Each side carrier of a curtain robot is a cover holding a sprung stem and a latch. This part closes the right one toward the body and hangs the body on it. x outward from the robot's middle, y backward, z up; mm.

- Body: side at x = 22.5, wall 1.8, two sockets 10.3 × 1.9 at y = -7, z = 26 and 83.5; 50 N vertical.
- Cover: rim at x = 22.65, opening about 46 deep, up to z = 87; above that a notch for the stem, 13.1 wide at y = -1, runs out through the top at z = 88.5. Six bosses for 1.7 × 5 screws start at x = 25.3: y = -12.5 and 10.5, z = 45.5, 65.5 and 79.
- Lift spring: 4.4 across at x = 26.15, y = -1, standing on z = 24.5. It is 62.5 long when laid in and must end at z = 85.5; up to 45 N.
- It lies in the stem's 4.8 channel, whose floor is at x = 28.4. Flutes 1.4 wide flank it at y = -5.1 and 3.1.
- Latch: bar 6 high at z = 55.5, hooks from y = -14.7 to 15.8 that reach in to x = 18.2, sliding back 1.8. Its button, 14.7 high, then comes to y = -21.3 at the plate's front edge. Wings 12.6 high, from x = 23.9 outward, take the hooks' pull to the plate.

Quantity: 100,000 a year.

One ABS moulding, 1.2 mm thick, can close the cover, hang the body and seat the spring.

Two rigid lugs, 10 × 1.6, enter the sockets. If one takes all 50 N at the middle of the wall, 50 × 0.9 / 4.3 gives about 10 MPa. Pads 0.15 high at their roots set where the carrier bears on the body.

The spring's seat is a tongue, 4.3 wide and 3 high, that reaches into the stem's channel. At 45 N its root sees 45 × 2.3 / 6.5 = 16 MPa. The loose spring stands 1.5 mm too tall, so the tongue's tip has a ramp that rises 2.4 mm. It rides over the spring and presses it down as the plate goes on.

Ribs run in the stem's flutes and stiffen the seat, and two more stiffen the lower half. The screw heads sink into dimples below the face toward the body. A slot lets the latch's bar lie within the plate's thickness.

The model, in build123d:

```python
"""Right plate."""

import math
from functools import cache
from build123d import *

DRAFT = 0.7  # degrees
RIB_ROOT = 0.4
PLAY = 0.15  # a side, between mouldings that slide
WIDTH, FRONT, REAR, HEIGHT = 65, 26.2, 26.8, 110.5  # the pebble: the outer shape that the body and the covers are cut from
SIDE_CURVE = ((3.3, 4.5), (2.2, 10))  # (crown, shoulder) powers of the outline, below and above the middle
FRONT_CURVE = ((3.7, 6.2), (3.7, 6.2))
REAR_CURVE = ((2.7, 3.5), (18, 18))
FRONT_FULL = ((0.66, 0.94), (0.71, 0.97), (0.38, 0.75))  # (handle, corner) of the section at bottom, middle and top; 1 is square
REAR_FULL = ((0.69, 0.96), (0.69, 0.96), (0.92, 0.98))
END_CUT = (0.994, 0.9995)  # the outline stops short of its tips, which leaves a flat to stand on
LEVELS = (0.2, 0.4, 0.56, 0.7, 0.8, 0.87, 0.92, 0.955, 0.978, 0.991, 0.997, 0.9993, 1)  # of half the height
SIDE = 22.5
RIB = 1
BOSS_D = 3.8
SCREW_HOLE = 2
COVER_X = SIDE + PLAY
COVER_TOP = 88.5
COVER_WALL = 1.4
PLATE_T = 1.2
PLATE_X = COVER_X + PLATE_T
PLATE_SCREW_Y, PLATE_SCREW_Z = (-12.5, 10.5), (45.5, 65.5, 79)  # a screw above and below each hook, and two by the spring's seat
PLATE_SCREWS = [(y, z) for y in PLATE_SCREW_Y for z in PLATE_SCREW_Z]
PLATE_RIB_X, PLATE_RIB_Z = 26.8, (20, 64)  # their crests; where the lower and the upper pair begin
DIMPLE_X = (24.2, 25.3)
DIMPLE_D = (3.8, 5.8)
LUG, LUG_Y, LUG_Z, LUG_TIP, LUG_NOSE = (10, 1.6), -7, (26, 83.5), 17.4, 0.8  # the lugs are in their sockets before the hooks touch
BUMPER = (28, 3)  # the carrier bears on the body at the root of each lug
RELEASE_Z = 55.5
RELEASE_HIGH = 14.7
RELEASE_TRAVEL = 1.8
BAR_HIGH = 6
HOOK_Y = (-13.2, 14)
HOOK_T = 1.8
BARB = 1.4
LATCH_SEAT = -20.4
STEM_Y = -1
STEM_WIDE = 12
STEM_X = (24, 29.6)
STEM_WEB = 1.2
CHANNEL = 4.8
FLUTE_PITCH = 8.2
SPRING_TOP = 85.5
SEAT_RAMP = (1.6, 2.4)
NOTCH_WIDE = STEM_WIDE + 1.1  # for the stem, at the cover's rim
CUT = Mode.SUBTRACT


def across(axis, at):
    return {"x": Plane.YZ.offset(at), "y": Plane.XZ.offset(-at), "z": Plane.XY.offset(at)}[axis]


def draw_out(sketch, axis, start, end, mode=Mode.ADD, draft=DRAFT):
    """Extrudes a sketch from start to end, narrowing by the draft."""
    extrude(sketch, abs(end - start), dir=Vector(*((end - start) * (axis == a) for a in "xyz")).normalized(), taper=draft, mode=mode)


def boss(axis, start, end, d, spots=((0, 0),), mode=Mode.ADD, draft=DRAFT):
    """Round bosses or holes, d across at start."""
    with BuildSketch(across(axis, start)) as circles:
        with Locations(*spots):
            Circle(d / 2)
    draw_out(circles.sketch, axis, start, end, mode, draft)


def pad(axis, start, end, us, vs, mode=Mode.ADD, draft=DRAFT, radius=0):
    """A rib or pocket that spans us by vs at start."""
    with BuildSketch(across(axis, start)) as outline:
        with Locations((sum(us) / 2, sum(vs) / 2)):
            Rectangle(abs(us[1] - us[0]), abs(vs[1] - vs[0]))
        if radius:
            fillet(outline.vertices(), radius)
    draw_out(outline.sketch, axis, start, end, mode, draft)


def inside_corners(part):
    """The edges along which two faces meet in a sharp hollow corner."""
    sides = {}
    for face in part.faces():
        for edge in face.edges():
            sides.setdefault(edge, []).append(face.normal_at(edge @ 0.5))
    hollow = [edge for edge, normals in sides.items() if normals[0].cross(normals[-1]).dot(edge % 0.5) < -0.4]
    return ShapeList(sorted(hollow, key=lambda edge: [round(v, 2) for v in edge @ 0.5]))


def about(middle, size):
    return middle - size / 2, middle + size / 2


def plan(level, way, wall=0.0):
    """The right quarter of the pebble's section at a level (-1 to 1), as Bezier poles; way is -1 in front, 1 behind."""
    upper = level > 0

    def size(full, curve):
        crown, shoulder = curve[upper]
        return (full - wall) * (1 - abs(level * END_CUT[upper]) ** crown) ** (1 / (shoulder * (1 + 0.03 * wall)))

    a = size(WIDTH / 2, SIDE_CURVE)
    b = size(REAR, REAR_CURVE) if way > 0 else -size(FRONT, FRONT_CURVE)
    full = REAR_FULL if way > 0 else FRONT_FULL
    handle, corner = (middle + (end - middle) * level ** 6 + 0.008 * wall for middle, end in zip(full[1], full[2 * upper]))
    lean = math.tan(math.radians(DRAFT + 0.2))
    return [Vector(x, y, HEIGHT / 2 + level * (HEIGHT / 2 - wall - lean * abs(y))) for x, y in ((a, 0), (a, handle * b), (corner * a, corner * b), (handle * a, b), (0, b))]


@cache
def skin_faces(wall):
    """The pebble's surface, lofted through its sections and closed by a small roof at each end."""
    sections = []
    for level in (*(-t for t in LEVELS[::-1]), 0, *LEVELS):
        quarters = [[Vector(s * p.X, p.Y, p.Z) for p in plan(level, way, wall)[::s * way]] for s, way in ((1, 1), (-1, 1), (-1, -1), (1, -1))]
        sections.append(Wire([Edge.make_bezier(*poles) for poles in quarters]))
    lofted = Shell.make_loft(sections).faces()
    halves = {}
    for way in (-1, 1):
        faces = [face for face in lofted if face.center().Y * way > 0]
        edges = ShapeList(edge for face in faces for edge in face.edges()).sort_by(Axis.Z)
        for rim in (edges[:2], edges[-2:]):
            arch = Wire(rim)
            faces.append(Face(Wire([*rim, Edge.make_line(arch @ 1, arch @ 0)])))
        halves[way] = faces
    return halves


def closed(faces):
    return Solid(Shell(faces)).fix()


@cache
def skin(wall=0.0):
    """The whole pebble, or the room inside a wall."""
    return closed([*skin_faces(wall)[-1], *skin_faces(wall)[1]])


@cache
def flank(wall=0.0, start=COVER_X):
    """What lies of it to the right of start."""
    with BuildPart() as cap:
        add(skin(wall))
        split(bisect_by=across("x", start), keep=Keep.TOP)
    return cap.part


@cache
def make_right_plate():
    """Closes the carrier toward the body."""
    with BuildPart() as plate:
        extrude(flank(COVER_WALL + PLAY, PLATE_X).faces().filter_by(GeomType.PLANE).sort_by(Axis.X)[0], PLATE_T, dir=(-1, 0, 0))
        pad("x", COVER_X, PLATE_X, (-30, 30), (COVER_TOP - COVER_WALL - PLAY, HEIGHT), CUT, 0)
        fillet(plate.faces().sort_by(Axis.Z)[-1].edges().sort_by(SortBy.LENGTH)[:2], COVER_WALL / 2)
        pad("x", COVER_X, PLATE_X, about(STEM_Y, NOTCH_WIDE - 3 * PLAY), (SPRING_TOP, COVER_TOP), draft=0)
        pad("x", COVER_X, PLATE_X, (-30, LATCH_SEAT - 0.7), about(RELEASE_Z, RELEASE_HIGH + 0.5), CUT, 0)
        pad("x", COVER_X, PLATE_X, (HOOK_Y[0] - BARB - 0.4, HOOK_Y[1] + HOOK_T + RELEASE_TRAVEL + 0.2), about(RELEASE_Z, BAR_HIGH + 2 * PLAY), CUT, 0)
        boss("x", PLATE_X, DIMPLE_X[1], DIMPLE_D[1], PLATE_SCREWS, draft=3)
        for y in PLATE_SCREW_Y:
            pad("x", PLATE_X, PLATE_RIB_X, about(y, PLATE_T), (PLATE_RIB_Z[0], PLATE_SCREW_Z[0] - BOSS_D / 2 - 0.3))
        for y in about(STEM_Y, FLUTE_PITCH):  # these run in the stem's flutes, and stiffen the spring's seat
            pad("x", PLATE_X, PLATE_RIB_X, about(y, RIB), (PLATE_RIB_Z[1], COVER_TOP), draft=0.55)
        fillet(inside_corners(plate.part).filter_by_position(Axis.X, *about(PLATE_X, 0.01)), RIB_ROOT)
        boss("x", COVER_X, DIMPLE_X[0], DIMPLE_D[0], PLATE_SCREWS, CUT, 3)
        boss("x", DIMPLE_X[0], DIMPLE_X[1], SCREW_HOLE, PLATE_SCREWS, CUT, 0)
        for z in LUG_Z:  # the lugs carry the body
            pad("x", COVER_X, SIDE, about(0, BUMPER[0]), about(z, BUMPER[1]), draft=0)
            pad("x", SIDE, LUG_TIP + LUG_NOSE, about(LUG_Y, LUG[0]), about(z, LUG[1]), draft=0.55)
            pad("x", LUG_TIP + LUG_NOSE, LUG_TIP, about(LUG_Y, LUG[0] - 0.1), about(z, LUG[1] - 0.1), draft=30)
        reach, (run, rise) = STEM_X[1] - STEM_WEB - PLAY, SEAT_RAMP
        pad("x", PLATE_X, reach, about(STEM_Y, CHANNEL - 0.5), (SPRING_TOP, COVER_TOP))
        with BuildSketch(across("y", STEM_Y)):  # the seat's ramp passes over the free spring's end and presses it down
            Polygon((reach - run, SPRING_TOP), (reach, SPRING_TOP), (reach, SPRING_TOP + rise), align=None)
        extrude(amount=CHANNEL / 2, both=True, mode=CUT)
    return plate.part


result = make_right_plate()
```
